A welding wire reel has a four-spoked frame on each side of a 25 kg coil. Design the rim that goes round each frame. It keeps loose turns from slipping off sideways, and gives the welder something smooth to turn by hand.

Take the reel's axis and the frame's mid-plane as datum. The spokes are 6.35 mm mild steel plate, 90° apart. Their tips lie on a 468.4 mm circle, and each is about 65 mm wide. The rim joins all four. The two mid-planes are 115 mm apart with the coil between. A post stands 33 mm behind the rear one, and the boom's top is 392 mm below the axis.

The coil rests on pins 141 mm from the axis, so the rim only has to take knocks and handling, say 500 N between two spokes. There is hot work and flux dust about. The reel is insulated from the post, and during welding it is at the wire's voltage. We make 60 reels a year, two rims each.

Round tube gives a smooth rim without any edge finishing. I use mild steel, which welds directly to the spokes and stands hot work. It is also live whenever the wire is, and paint is no safe insulation, so the welder may turn the rim only with the welding source switched off. A warning on the post must say so.

The tube is 25.4 mm in diameter with a 1.6 mm wall, bent to a centreline radius of 247 mm. Its inside is then 468.6 mm across, a 0.1 mm gap at each spoke tip. The outside is 519 mm across, well clear of the boom, and the rear rim clears the post by 20 mm. Between the two rims 90 mm stays open.

For 500 N between spokes I take a simply supported span of 349 mm: 44 N m on 670 mm³ is 65 MPa. The bend radius is nearly ten tube diameters, so this wall can be bent without much flattening. Each hoop takes 1.55 m of tube, weighs about 1.5 kg and closes into a full ring.

The part in FreeCAD (millimetres):

```python
"""Reel hoop."""

import FreeCAD as App
import Part
from FreeCAD import Vector

REEL_R = 247
HOOP_D = 25.4
HOOP_WALL = 1.6

outer = Part.makeTorus(REEL_R, HOOP_D / 2)
inner = Part.makeTorus(REEL_R, HOOP_D / 2 - HOOP_WALL)
hoop = outer.cut(inner)

result = hoop
Part.show(result)
```
